We need 30,000 a year of the cover that closes the rear of an indoor stepping motor, holds the rear bearing and takes the ends of the four M4 case screws. Depths run rearward from the stator's rear face, which is 84.5 mm across with notched corners and has a 52.16 mm bore: the rotor ends 2.5 mm before it, the 32 by 9 mm bearing lies from 4 to 13 mm, a 29.5 mm spring ring behind it needs 1.8 mm, the screws on a 75 by 45 mm rectangle reach 12 mm, and the wiring reaches 15.5 mm. A lead bushing sits in the middle of one side, between two screws 45 mm apart. It runs from the stator's face to 14.4 mm, narrows on the way from 12.3 to 10.8 mm and passes the leads at 10 mm; the bearing brings 231 N sideways, a hard push must not move it more than 0.5 mm rearward, and the 12.7 mm shaft ends at 53 mm with at least 30 mm of it free.

The cover reaches 19 mm, which leaves 34 mm of shaft free; with its 1.5 mm spigot it is 20.5 mm long. It is die-cast in A380, because the wiring room, bosses and lead notch then come from one tool. The notch opens toward the stator and leaves the die without a side core.

One chucking turns the 52.14 mm spigot and the 32.02 mm bearing bore, so both share an axis. The outer ring slides in its bore. A shoulder stands 0.5 mm behind it and stops a hard push. Behind the shoulder a 30 mm recess seats the spring at 14.8 mm.

The four bosses are tapped M4 to 14 mm. The screws engage about 11 mm, nearly three diameters, which suits aluminium threads. The floor is 3 mm thick and starts at 16 mm, 0.5 mm behind the wiring. Outside walls have 2 degrees of draft.

The part in CadQuery (millimetres):

```python
"""Rear bracket. z points rearward, and the stator's rear face lies at z = 47."""

from math import atan2, cos, degrees, radians, sin, tan
import cadquery as cq

FRAME = 85
HALF = FRAME / 2
BODY_LENGTH = 66
SHOULDER = 26  # half the width of a side, between the corner notches
NOTCH = 29.5  # where the two walls of a notch meet
SHOULDER_R = 4
NOTCH_R = 3
STACK_FRONT = 15
STACK_LENGTH = 32
STACK_REAR = STACK_FRONT + STACK_LENGTH
SHAFT_HOLE_D = 16.5
SCREW_PITCH = (75, 45)
SCREW_D = 4
TAP_DRILL_D = 3.3
THREAD_DEPTH = 14
WALL = 3
STOCK = 0.5  # on faces that are turned
BORE_STOCK = 0.25  # at the tip of the spigots
REAR_DRAFT = 2
CORE_DRAFT = 3
ROOM_DRAFT = 2.5
CAST_R = 1
ROOM_CORNER_R = 2.5
REAR_NOTCH_R = 8  # inside; it clears the winding's crossovers
REAR_EDGE_R = 2
REAR_FLOOR = BODY_LENGTH - WALL
BOSS_D = 8
HUB_D = 37
RIBS = 4
RIB_T = 2
RING_BORE = 47
SPIGOT_H = 1.5
SPIGOT_RELIEF = 0.5
LEAD_IN = 0.5
EDGE_BREAK = 0.3
YOKE = 37.6  # from the axis to the back of the slots
ROTOR_D = 52
AIR_GAP = 0.08  # outlasts the play of spigots and bearing bores, runout and the side load
BORE_D = ROTOR_D + 2 * AIR_GAP
SPIGOT_D = BORE_D - 0.02  # g6
BEARING_D = 32
BEARING_W = 9
HOUSING_D = BEARING_D + 0.02  # H7: the outer rings slide
REAR_BEARING = 51
END_FLOAT = 0.5  # a push on the shaft moves the rotor this far, until the rear outer ring meets its shoulder
BEARING_STOP = REAR_BEARING + BEARING_W + END_FLOAT
SPRING_H = 1.8  # as fitted
SPRING_SEAT = REAR_BEARING + BEARING_W + SPRING_H
SPRING_RECESS_D = 30
LEAD_DEPTH = 57
OUTLET_W = 11
OUTLET_END = LEAD_DEPTH + 4.5
OUTLET_R = 2


def turned(point, angle):
    """A point of the plane, turned about the axis."""
    x, y = point
    a = radians(angle)
    return x * cos(a) - y * sin(a), x * sin(a) + y * cos(a)


def lean(height, angle):
    return height * tan(radians(angle))


SCREWS = [(i * SCREW_PITCH[0] / 2, j * SCREW_PITCH[1] / 2) for i, j in ((1, 1), (-1, 1), (-1, -1), (1, -1))]
REAR_HUB_TOP = REAR_BEARING - 1
MOUTH = STACK_REAR - STOCK
RING_TOP = STACK_REAR - SPIGOT_H - STOCK
RING_STEP = RING_BORE / 2 - lean(REAR_HUB_TOP - RING_TOP, CORE_DRAFT)


def cross_corners(inset, shoulder_r, notch_r):
    """The cover's outline, moved in by the inset, as corners (x, y, radius)."""
    slope = (NOTCH - SHOULDER) / (HALF - NOTCH)
    drop = inset * (1 + slope**2) ** 0.5
    side, shoulder, notch = HALF - inset, SHOULDER + inset * slope - drop, NOTCH - drop / (1 + slope)
    quarter = [((side, shoulder), shoulder_r), ((notch, notch), notch_r), ((shoulder, side), shoulder_r)]
    return [(*turned(p, a), r) for a in range(0, 360, 90) for p, r in quarter]


def rounded(corners):
    """A sketch from corners (x, y, radius)."""
    sketch = cq.Sketch().face(cq.Wire.makePolygon([cq.Vector(x, y, 0) for x, y, _ in corners], close=True))
    for x, y, radius in corners:
        if radius:
            sketch.reset().vertices(cq.NearestToPointSelector((x, y, 0))).fillet(radius)
    return sketch.reset()


def cover(inset):
    """The outside of the bracket, moved in by the inset."""
    return rounded(cross_corners(inset, SHOULDER_R - inset, NOTCH_R + inset))


def coil_room(inset):
    """The hollow between rim and spigot ring, moved in by the inset."""
    room = rounded(cross_corners(WALL + inset, ROOM_CORNER_R - inset, REAR_NOTCH_R + inset))
    # each circle starts on its outward side, beyond the room's wall
    bosses = [cq.Location((x, y, 0), (0, 0, 1), degrees(atan2(y, x))) for x, y in SCREWS]
    room.push(bosses).circle(BOSS_D / 2 + inset, mode="s")
    reach = BOSS_D / 2 + 1
    for x, y in SCREWS:
        corners = cq.selectors.BoxSelector((x - reach, y - reach, -1), (x + reach, y + reach, 1))
        room.reset().vertices(corners).fillet(ROOM_CORNER_R - inset)
    return room.reset()


def hub_pocket(inset):
    """The pocket between bearing hub, spigot ring and two ribs, moved in by the inset."""
    outer, inner, rib = RING_STEP - 0.2 - inset, HUB_D / 2 + inset, RIB_T / 2 + inset
    xo, yo = turned(((outer**2 - rib**2) ** 0.5, -rib), 180 / RIBS)
    xi, yi = turned(((inner**2 - rib**2) ** 0.5, -rib), 180 / RIBS)
    outline = (
        cq.Workplane()
        .moveTo(xo, -yo)
        .threePointArc((outer, 0), (xo, yo))
        .lineTo(xi, yi)
        .threePointArc((inner, 0), (xi, -yi))
        .close()
    )
    return cq.Sketch().face(outline.val()).reset().vertices().fillet(1.6 - inset).reset()


def drafted(outline, depth, height, angle, end_r):
    """An outline drawn out along z, narrowing by the draft angle; its far edge is rounded."""
    end = outline(lean(height, angle)).moved(cq.Location((0, 0, height)))
    return (
        cq.Workplane("XY", origin=(0, 0, depth))
        .placeSketch(outline(0), end)
        .loft(ruled=True)
        .faces(">Z")
        .edges()
        .fillet(end_r)
    )


def spigot_ring():
    """Spigot ring, ribs and the solid bearing hub as cast. They stand on the floor."""
    outer, inner = SPIGOT_D / 2 + BORE_STOCK, RING_BORE / 2
    foot = outer + lean(REAR_FLOOR - RING_TOP, ROOM_DRAFT)
    half = rounded([
        (inner, RING_TOP, 0), (outer, RING_TOP, 0), (foot, REAR_FLOOR, CAST_R), (foot + 2 * CAST_R, REAR_FLOOR, 0),
        (foot + 2 * CAST_R, REAR_FLOOR + 1, 0), (0, REAR_FLOOR + 1, 0), (0, REAR_HUB_TOP, 0), (RING_STEP, REAR_HUB_TOP, 0),
    ])
    ring = cq.Workplane("XZ").placeSketch(half).revolve(360, (0, 0, 0), (0, 1, 0))
    pocket = drafted(hub_pocket, REAR_HUB_TOP, REAR_FLOOR - REAR_HUB_TOP, CORE_DRAFT, 0.8)
    for i in range(RIBS):
        ring = ring.cut(pocket.rotate((0, 0, 0), (0, 0, 1), i * 360 / RIBS))
    return ring


def outlet():
    """The notch for the lead bushing, across and in depth; open toward the stator."""
    half = OUTLET_W / 2
    mouth = half + lean(OUTLET_END - MOUTH, CORE_DRAFT)
    notch = rounded([(-mouth, MOUTH, 0), (mouth, MOUTH, 0), (half, OUTLET_END, OUTLET_R), (-half, OUTLET_END, OUTLET_R)])
    return cq.Workplane("YZ").workplane(offset=-HALF - 1).placeSketch(notch).extrude(2 * WALL)


def stator_side_cuts():
    """What the lathe takes from the stator's side: rim, spigot, bearing bore, spring recess and shaft hole, in one chucking."""
    face, tip, past = STACK_REAR, STACK_REAR - SPIGOT_H, STACK_REAR - 2 * SPIGOT_H
    spigot, bore, recess, hole = SPIGOT_D / 2, HOUSING_D / 2, SPRING_RECESS_D / 2, SHAFT_HOLE_D / 2
    relief = face + SPIGOT_RELIEF
    points = [
        (0, past), (FRAME, past), (FRAME, face), (YOKE - 5, face), (YOKE - 5, relief), (spigot, relief),
        (spigot, tip + EDGE_BREAK), (spigot - EDGE_BREAK, tip), (bore + LEAD_IN, tip), (bore + LEAD_IN, REAR_HUB_TOP),
        (bore, REAR_HUB_TOP + LEAD_IN), (bore, BEARING_STOP), (recess, BEARING_STOP), (recess, SPRING_SEAT),
        (hole, SPRING_SEAT), (hole, BODY_LENGTH), (0, BODY_LENGTH),
    ]
    return cq.Workplane("XZ").polyline(points).close().revolve(360, (0, 0, 0), (0, 1, 0))


casting = (
    drafted(cover, MOUTH, BODY_LENGTH - MOUTH, REAR_DRAFT, REAR_EDGE_R)
    .cut(drafted(coil_room, MOUTH, REAR_FLOOR - MOUTH, ROOM_DRAFT, CAST_R))
    .union(spigot_ring())
    .cut(outlet())
)

stator_face = cq.Workplane(cq.Plane((0, 0, STACK_REAR), (1, 0, 0), (0, 0, -1)))
bracket = (
    casting.cut(stator_side_cuts())
    .copyWorkplane(stator_face)
    .pushPoints(SCREWS)
    .hole(TAP_DRILL_D)
    .pushPoints(SCREWS)
    .cskHole(SCREW_D, SCREW_D + 2 * EDGE_BREAK, 90, THREAD_DEPTH)
)

result = bracket
```
